A pinion is keyed to a 22 mm shaft and needs something to hold it on. The pinion's end face stands 1 mm beyond the shaft's end. Its keyway reaches 13.8 mm from the axis, and its tooth roots lie on a 39 mm circle. The shaft has an M8 thread, 20 mm deep.

There is little room: a fixed wall faces the pinion, 10 mm away, in a pocket 52 mm across. It all runs in grease at up to 2,580 rpm. The key takes the torque and the teeth are straight, so there's no steady thrust, only the screw's clamping. We need 60 a year.

With 10 mm to the wall, a normal screw head on a washer won't fit, so the head has to sink into the piece. A countersunk M8 fits flush in a disc 7 mm thick and leaves 3 mm to the wall. Below the cone, 2.5 mm of straight 9 mm bore remains, so the head can't pull through a feather edge.

The outside is 34 mm. That stays inside the 39 mm root circle, clear of the mating teeth, and still bears 3.2 mm beyond the bottom of the keyway. As the pinion stands 1 mm proud, the disc clamps the pinion and never bottoms on the shaft.

It is turned from C45 bar in one chucking, which keeps cone and outside concentric for the speed. The outer edge has a 0.5 mm chamfer.

CAD program (CadQuery, mm):

```python
"""Table end washer."""

import cadquery as cq

CLEAR = {3: 3.4, 4: 4.5, 5: 5.5, 6: 6.6, 8: 9, 10: 11, 12: 13.5, 16: 17.5}  # ISO 273, medium
LEAD = 1  # lead-in chamfer of bores and spigots
END_WASHER_T, DRAW_M = 7, 8

shaft_d = 22
sink = 2.24 * DRAW_M  # ISO 10642

result = (
    cq.Workplane("XY")
    .circle((shaft_d + 12) / 2)
    .extrude(END_WASHER_T)
    .faces(">Z")
    .edges()
    .chamfer(LEAD / 2)
    .faces(">Z")
    .workplane(origin=(0, 0, END_WASHER_T))
    .cskHole(CLEAR[DRAW_M], sink, 90)
)
```
